Inside a drone's hull, a lithium pack slides in from the tail and meets a fixed plug. This part guides the pack and stops it. Datum: centre plane, z up from the ground, nose toward −y; mm.

- Pack: 52 wide at z 72, top at z 77.6. It slides on rails that belong to the hull.
- Home, its shoulders reach y −38. A snout, 36 wide at its root, goes on forward to the plug, whose socket floats only 0.25 sideways.
- Four posts in the hull end at z 62, at (±30, −28) and (±30, 14), with pilots for 2 mm screws.
- Room: x within ±33; nothing above z 80, where connectors hang.
- In a hard landing the 210 g pack pushes with about 10 N.
- The cells warm up and need air; the part must not feed a flame.
- 5,000 a year.

Guiding, stopping and holding down can all be done by one upturned tray over the pack. It is injection moulded in flame-rated PC-ABS, with 1.2 mm walls.

The sides narrow toward the nose. Near the tail the pack has 0.4 mm of play a side, so it enters easily; at the front it has 0.1 mm, which is within the socket's 0.25 mm of float. The roof clears the pack by 0.3 mm. It ends at z 79.1, under the connectors.

The front wall stops the pack's shoulders at y −38, so the plug does not have to stop the pack. A notch in that wall, 38 mm wide at its top, lets the snout through.

Four feet at z 62 reach out from the side walls to the posts and take the screws. Six windows of 14 x 18 mm in the roof air the cells. The edges of the open end and the notch lean 3°, so that the mould's halves shut there without rubbing.

The model, in build123d:

```python
"""Battery bay."""

import math
from build123d import *

THIN_WALL = 1.2
DRAFT, BOSS_DRAFT = 1, 0.7
NOTCH_DRAFT = 3  # the edges of a notch, along which one half of the mould shuts on the other
INSIDE_R = 0.6
SLOPE = math.tan(math.radians(DRAFT))
CLEAR_D = 2.2
SEAM = 78
PACK_HALF = 26
PACK_FRONT = -38
PACK_SPLIT = 72
PACK_TOP = 77.6
PACK_PLAY = 0.3
SNOUT_ROOT = 18
BAY_REAR = 50
BAY_Z = 62
BAY_SCREWS = ((30, -28), (30, 14))
BAY_FOOT = 4.8
BAY_PLAY = (0.1, 0.4)  # a side, at the front and at the rear: the bay centres the pack on its plug


def pairs(*points):
    """Each point, and its mirror image across the centre plane."""
    return [(side * x, *rest) for x, *rest in points for side in (1, -1)]


def outline(*corners):
    """A flat face in XY through (x, y), or (x, y, radius) for a round corner."""
    face = Face(Wire.make_polygon([c[:2] for c in corners]))
    for x, y, radius in (c for c in corners if len(c) == 3):
        face = face.fillet_2d(radius, [face.vertices().sort_by_distance((x, y, 0))[0]])
    return face if face.normal_at().Z > 0 else -face


def profile(*corners):
    """The same, upright in XZ, through (x, height)."""
    return Plane.XZ * outline(*corners)


def fin(width, length, tip, root, draft=BOSS_DRAFT):
    """A rib, or the steel of a slot: width along X at the height of its tip, length along Y."""
    foot = width / 2 + abs(root - tip) * math.tan(math.radians(draft))
    return Solid.extrude(Pos(0, -length / 2, 0) * profile((-width / 2, tip), (width / 2, tip), (foot, root), (-foot, root)), (0, length, 0))


def notch(width, length, tip, root):
    """The steel of a notch in a wall's rim: width by length at the height of its tip, and leaning on all four sides."""
    longer = 2 * abs(root - tip)
    return fin(width, length + longer, tip, root, NOTCH_DRAFT) & (Rot(0, 0, 90) * fin(length, width + longer, tip, root, NOTCH_DRAFT))


def rim_of(faces):
    """The edges round a patch of faces."""
    edges = [edge for face in faces for edge in face.edges()]
    return [edge for edge in edges if edges.count(edge) == 1]


def rounded(body, way, radius):
    """The body, with the rim of the faces that look that way rounded."""
    return body.fillet(radius, rim_of([face for face in body.faces() if face.normal_at().dot(Vector(way)) > 0.9]))


def drafted(face, z0, z1, draft=DRAFT):
    """The face at z0, carried to z1 and narrowing on the way; it widens with a negative draft."""
    start = Pos(0, 0, z0) * (face if z1 > z0 else -face)
    return Solid.extrude_taper(start, (0, 0, z1 - z0), draft)


def bay_body(more=0):
    """The room in the bay, or with more its outside. Its front wall stops the pack's shoulders, and its open end leans."""
    lean = more + (PACK_SPLIT - BAY_Z) * SLOPE
    (narrow, wide), front, rear = (PACK_HALF + play + lean for play in BAY_PLAY), PACK_FRONT - lean, BAY_REAR + 5
    body = drafted(outline((-narrow, front, 2 + more), (narrow, front, 2 + more), (wide, rear, 2 + more), (-wide, rear, 2 + more)), BAY_Z, PACK_TOP + PACK_PLAY + more)
    return rounded(body, (0, 0, 1), INSIDE_R + more).cut(Pos(0, BAY_REAR + 5) * notch(4 * PACK_HALF, 10, BAY_Z, SEAM + 2))


def bay_notch():
    """The pack's snout reaches out through it to the plug."""
    return Pos(0, PACK_FRONT) * notch(2 * SNOUT_ROOT + 2, 4, PACK_TOP + PACK_PLAY, BAY_Z - 1)


with BuildPart() as bay:
    add(bay_body(THIN_WALL))
    with BuildSketch(Plane.XY.offset(BAY_Z)):
        with Locations(*((0, y) for _, y in BAY_SCREWS)):
            SlotOverall(2 * BAY_SCREWS[0][0] + BAY_FOOT, BAY_FOOT)
        with Locations(*pairs(*BAY_SCREWS)):
            Circle(CLEAR_D / 2, mode=Mode.SUBTRACT)
    extrude(amount=THIN_WALL)
    add([bay_body(), bay_notch()], mode=Mode.SUBTRACT)
    with BuildSketch(Plane.XY.offset(PACK_TOP - 1)):
        with Locations((0, (PACK_FRONT + BAY_REAR) / 2)), GridLocations(24, 26, 2, 3):  # air for the cells
            RectangleRounded(14, 18, 3)
    extrude(amount=4, mode=Mode.SUBTRACT)

result = bay.part
```
